A palm-driven sleeve slides on this bar, which leans 38° from vertical. Datum: the frame's seat at z = 0, z up the bar, x and y across it.

- Frame socket: 9.95 (x) × 11.95 (y), 14 deep, crossed by a 4 mm pin along x at z = −5.5.
- Sleeve bearings: 10.1 × 12.5, from 0 to 12 and 44 to 76 above its mouth. The mouth travels from z = 0 to 55.
- A return spring, 7.5 across, on x 0, y 1, is 133 long with the sleeve up, when its top is at z = 160.
- A 6 mm dog reaches in from −y to y = −4.2. It travels from z = 39 to 94 and must be stopped there; the estimated blow is 5 kN.
- A palm pushes 200 N straight down, 166 above the seat with the sleeve raised.
- Fruit juice and rinsing. 20,000 a year.

Bright flat bar of 304 stainless, 10 × 12, comes with faces good enough to slide on, so the bar is only sawn, drilled and milled. It stands 103 mm above the seat, which leaves 48 mm inside the raised sleeve, and its 14 mm foot is 0.05 mm tight in the socket.

The spring's lower end falls at 160 − 133 = 27 mm, so an 8 mm pocket is drilled 76 mm down from the top. The slot for the dog is 6.4 wide and 2.2 deep, and its upper end is at 97 mm, where the dog's edge meets it. The pocket sits 1 mm off centre, away from the slot, which leaves 0.8 mm of metal between them.

The pocket is blind and opens upward: without a drain, juice and rinse water can stand up to 76 mm deep round the spring. A 3 mm hole therefore goes through the pocket's 1 mm wall on the +y side, centred at x = 0, z = 28.3, so that it bites 0.2 mm into the floor and leaves no lip. There it hardly weakens the bar against the palm's side force, which bends it along x, and the raised sleeve leaves it open. As the bar leans toward +x, a drop of about 0.02 ml, 2 mm deep, stays in the floor's lowest corner. A hole on the +x side would let that out too, but the sleeve bears on that face and the side force stresses it most.

The 200 N push has a side force of 123 N. At the pocket's floor that gives 123 × 139/160 = 107 MPa, well within 304. Chamfers of 0.4 mm lead the bar into socket and sleeve.

The model, in FreeCAD:

```python
"""Guide."""

import FreeCAD as App
import Part
from FreeCAD import Vector

GUIDE_T, GUIDE_W, GUIDE_L, STROKE = 10, 12, 103, 55  # bright flat bar h9
FOOT_L = 14
LEAD_IN = 0.4
KEY_PIN_D = 4
KEY_PIN_Z = -5.5
STOP_Z = 39
DOG_D = 6
SLOT_W, SLOT_DEPTH, SLOT_L = DOG_D + 0.4, 2.2, STROKE + DOG_D + 2
SLOT_Z = STOP_Z + STROKE + DOG_D / 2 - SLOT_L / 2
POCKET_Y, POCKET_D, POCKET_L = 1, 8, 76  # the spring stands in the guide
DRAIN_D = 3
DRAIN_Z = GUIDE_L - POCKET_L + DRAIN_D / 2 - 0.2  # bites into the pocket's floor, so that no lip holds water

guide = Part.makeBox(GUIDE_T, GUIDE_W, FOOT_L + GUIDE_L, Vector(-GUIDE_T / 2, -GUIDE_W / 2, -FOOT_L))
end_edges = [e for e in guide.Edges if e.BoundBox.ZLength < 1]
guide = guide.makeChamfer(LEAD_IN, end_edges)

pocket = Part.makeCylinder(POCKET_D / 2, POCKET_L, Vector(0, POCKET_Y, GUIDE_L - POCKET_L))
countersink = Part.makeCone(
    POCKET_D / 2, POCKET_D / 2 + LEAD_IN, LEAD_IN, Vector(0, POCKET_Y, GUIDE_L - LEAD_IN)
)
key_pin_hole = Part.makeCylinder(
    KEY_PIN_D / 2, GUIDE_T + 2, Vector(-GUIDE_T / 2 - 1, 0, KEY_PIN_Z), Vector(1, 0, 0)
)
# Drain, from the side into the pocket
drain = Part.makeCylinder(
    DRAIN_D / 2, GUIDE_W / 2 - POCKET_Y, Vector(0, POCKET_Y, DRAIN_Z), Vector(0, 1, 0)
)

# Closed slot: its upper end stops the rising plunger
r = SLOT_W / 2
y = -GUIDE_W / 2
top = SLOT_Z + SLOT_L / 2
bottom = SLOT_Z - SLOT_L / 2
slot_wire = Part.Wire([
    Part.LineSegment(Vector(r, y, bottom + r), Vector(r, y, top - r)).toShape(),
    Part.Arc(Vector(r, y, top - r), Vector(0, y, top), Vector(-r, y, top - r)).toShape(),
    Part.LineSegment(Vector(-r, y, top - r), Vector(-r, y, bottom + r)).toShape(),
    Part.Arc(Vector(-r, y, bottom + r), Vector(0, y, bottom), Vector(r, y, bottom + r)).toShape(),
])
slot = Part.Face(slot_wire).extrude(Vector(0, SLOT_DEPTH, 0))

for tool in (pocket, countersink, key_pin_hole, drain, slot):
    guide = guide.cut(tool)

result = guide.removeSplitter()
Part.show(result)
```
